The inner end of each flight on a dredging auger stops in mid-air in front of a screen, where a stone can wedge against it. The flight is 5 mm S355 plate of 140 mm pitch, welded to a 70 mm core tube, and its rim is 250 mm in diameter. A jammed stone pushes the end along the auger's axis with 4.8 kN at the rim. This part must back the flight from behind, 8 degrees round from its end, without standing past the rim, because the bucket's shell is only 8 mm beyond. The space behind is free up to the next turn of the flight. One piece should serve both hands; 40 are needed a year.

A 5 mm flight end is weak along the axis, so I stand a triangular plate behind it, in a plane through the auger's axis. It is laser-cut from 6 mm S355, the same steel as the flight, and welded to flight and core.

It rises from the core at 35 mm radius to 121 mm, 4 mm short of the rim. The foot is 51 mm long, where the moment is greatest, and the tip 9 mm. The most stressed section lies 8 mm below the tip: 4.8 kN × 12 mm on 6 × 13.2 mm gives about 330 MPa, just under the yield of 355, before the flight takes its share.

The flight's slope grows toward the core, so the mating edge has a kink at 60 mm radius and steps back from 3.1 mm behind the flight's middle at the tip to 4.9 mm at the core. The gusset is flat, so turning it over suits the other hand. Its outer corners are rounded to 4 mm.

CAD program (build123d, mm):

```python
"""Flight gusset. Stands on the core in a plane through the axis; z = 0 is the middle of the flight, whose back its edge follows."""

import math
from build123d import *

CORE_D = 70
FLIGHT_PITCH = 140
FLIGHT_T = 5
GUSSET_T = 6
GUSSET_FOOT = 56
GUSSET_TIP = (121, 12)


def bend(before, corner, after, r):
    """Start, middle and end of the arc that rounds a corner."""
    a, b = (before - corner).normalized(), (after - corner).normalized()
    half = math.radians(a.get_angle(b)) / 2
    return corner + a * r / math.tan(half), corner + (a + b).normalized() * (r / math.sin(half) - r), corner + b * r / math.tan(half)


def outline(*corners, chamfers=False):
    """A polygon; a third number rounds that corner, or chamfers it."""
    spots, runs, edges = [Vector(c[0], c[1]) for c in corners], [], []
    for k, (spot, corner) in enumerate(zip(spots, corners)):
        near = spots[k - 1], spots[(k + 1) % len(spots)]
        if len(corner) < 3:
            runs.append([spot])
        elif chamfers:
            runs.append([spot + (p - spot).normalized() * corner[2] for p in near])
        else:
            runs.append(bend(near[0], spot, near[1], corner[2]))
    for run, following in zip(runs, runs[1:] + runs[:1]):
        if len(run) > 1:
            edges.append(Edge.make_three_point_arc(*run) if len(run) == 3 else Edge.make_line(*run))
        if (following[0] - run[-1]).length > 1e-6:
            edges.append(Edge.make_line(run[-1], following[0]))
    face = Face(Wire(edges))
    return face if face.normal_at().Z > 0 else -face


def flight_thickness(r):
    """Along the axis, of a plate that is FLIGHT_T thick."""
    return FLIGHT_T * math.hypot(1, FLIGHT_PITCH / (2 * math.pi * r))


(tip, land), root = GUSSET_TIP, CORE_D / 2
edge = [(r, flight_thickness(r) / 2 + FLIGHT_PITCH * GUSSET_T / (4 * math.pi * r)) for r in (tip, root + 25, root)]
with BuildPart() as gusset:
    with BuildSketch(Plane.XZ):
        add(outline(*edge, (root, GUSSET_FOOT), (root + GUSSET_T, GUSSET_FOOT, 4), (tip, land, 4)))
    extrude(amount=GUSSET_T / 2, both=True)

result = gusset.part
```
